At the end of a drone's arm, a clamp and three motor-lead plugs need shelter from spray and knocks. The part is one half of the shell round them, and meets its opposite half on the upright plane through the arm.

Take the crossing of arm and motor axes as the datum. The 45 mm arm tube enters from inboard and ends 32 mm past the datum. The motor's round base, 104 mm across, lies 34 to 45 mm above. Over it the rotor's ring spins, 111 mm across, from 47 mm above the datum. A 28 mm stalk leaves straight down. The clamp fills 54 mm along the arm, 70 mm across and 34 mm up and down, and the plugs sit 42 mm to this half's side. On the two rear arms the plug of the spray atomizer's lead needs shelter too, 40 mm outboard of the datum and 18 mm below it. Motor leads leave inboard below the tube, toward a controller that starts 80 mm from the datum. The shell carries no load but downwash, and must come off for service. 40,000 a year.

A ball-like shell split on the upright plane is easy to mould: its surface falls away from the parting line by itself, so both mould halves release without slides. It also sheds water and offers little edge to the downwash. I choose unfilled PA6, which takes knocks without cracking, with 2 mm walls.

The body is 154 mm across and reaches 60 mm below the datum. That goes round the clamp's corners and leaves a side pocket for the plugs. Past the tube's end there is room for the atomizer's plug. The top is cut off at 44 mm, round the motor base, with a 104.2 mm opening. That leaves 3 mm under the spinning ring. The stalk's opening is 28.4 mm, and the tube's is 45 mm. Inboard below the tube, a window 17 mm wide in this half passes the motor leads.

Three tapping screws join the halves, so the cover holds itself on the arm without any bracket. Their heads sit in deep wells on 3 mm seats in this half, spread round the rim to keep the joint closed.

The model, in build123d:

```python
"""Left pod cover. side: 1 for the half with the screw heads, -1 for the half that they bite into."""

from math import radians, tan
from build123d import *

DRAFT = 1  # degrees, on castings and mouldings
SHELL_WALL = 2
TAB_THICK = 3
TUBE_D = 45
BALL_R, BALL_OFF, BALL_TOP = 60, 17, 44
BALL_SCREWS = [(-55, 28.5), (62, 12), (38, -42)]
BASE_D = 104
STALK_D = 28
CROWN = tan(radians(DRAFT))


def plan(points, radius=0):
    with BuildSketch(mode=Mode.PRIVATE) as sketch:
        Polygon(*points, align=None)
        if radius:
            fillet(sketch.vertices(), radius)
    return sketch.sketch


def oblong(x0, x1, y0, y1, radius=0):
    return plan([(x0, y0), (x1, y0), (x1, y1), (x0, y1)], radius)


def prism(sketch, z0, z1, draft=DRAFT, edge=0):
    """The sketch at z0, narrowing by its draft to z1, where its edge may be rounded."""
    with BuildPart(mode=Mode.PRIVATE) as body:
        extrude(sketch, abs(z1 - z0), taper=draft)
        if edge:
            fillet(body.faces().sort_by(Axis.Z)[-1].edges(), edge)
    return Pos(0, 0, z0) * (body.part if z1 > z0 else body.part.mirror(Plane.XY))


def cones(spots, d, z0, z1, draft=DRAFT, on=Pos()):
    """Round pins, d across at z0 and narrowing to z1; a negative draft widens them."""
    height, planes = abs(z1 - z0), [Plane((x, y, z0), (3, 1, 0), (0, 0, z1 - z0)) for x, y in spots]
    if draft:
        return [on * Solid.make_cone(d / 2, d / 2 - height * tan(radians(draft)), height, plane) for plane in planes]
    return [on * Solid.make_cylinder(d / 2, height, plane) for plane in planes]


def core(spots, d, z0, z1, draft=DRAFT, on=Pos()):
    add(cones(spots, d, z0, z1, draft, on), mode=Mode.SUBTRACT)


def wells(body, spots, d, z0, z1, on=Pos(), seat=TAB_THICK, width=8.5):
    """Screw wells that reach from a shell's outside (z1) to a seat on its joint face (z0)."""
    floor = z0 + (seat if z1 > z0 else -seat)
    add([solid for tower in cones(spots, width + 3.5, z0, z1, -DRAFT, on) for solid in (tower & body).solids()])
    core(spots, width, floor, z1, -DRAFT, on)
    core(spots, d, z0, floor, 0.5, on)


AXIS, ALONG_X, ALONG_Y = [(0, 0)], Plane.YZ.location, Plane.ZX.location


def ball(inset=0):
    with BuildPart(mode=Mode.PRIVATE) as body:
        with BuildSketch(Plane.YZ):
            with Locations((-BALL_OFF, 0)):
                Circle(BALL_R - inset)
            Rectangle(2 * BALL_OFF, 2 * (BALL_R - inset))
            add(oblong(-100, 0, -100, 100), mode=Mode.INTERSECT)
        revolve(axis=Axis.Z)
        split(bisect_by=Plane((0, 0, BALL_TOP - inset), z_dir=(0, CROWN, 1)), keep=Keep.BOTTOM)
    return body.part


def ball_openings():
    """For the motor, the stalk, the tube and the phase leads."""
    return [*cones(AXIS, BASE_D + 0.2, BALL_TOP - 4, BALL_TOP + 2, 0), *cones(AXIS, STALK_D + 0.4, 6 - BALL_R, -BALL_R - 2, 0),
            *cones(AXIS, TUBE_D, -55, -80, 0, ALONG_X), ALONG_Y * prism(oblong(-49, -10, -80, -42), -1, 17, 2)]


side = 1

spots = [(z, x) for x, z in BALL_SCREWS]
with BuildPart() as cover:
    add(ball())
    add(ball(SHELL_WALL), mode=Mode.SUBTRACT)
    split(bisect_by=Plane.ZX)
    add(ball_openings(), mode=Mode.SUBTRACT)
    wells(ball(SHELL_WALL / 2), spots, 3.8 if side > 0 else 2.9, 0, 70, ALONG_Y, TAB_THICK if side > 0 else 9, 7.4)
    if side < 0:
        mirror(about=Plane.ZX, mode=Mode.REPLACE)

result = cover.part
```
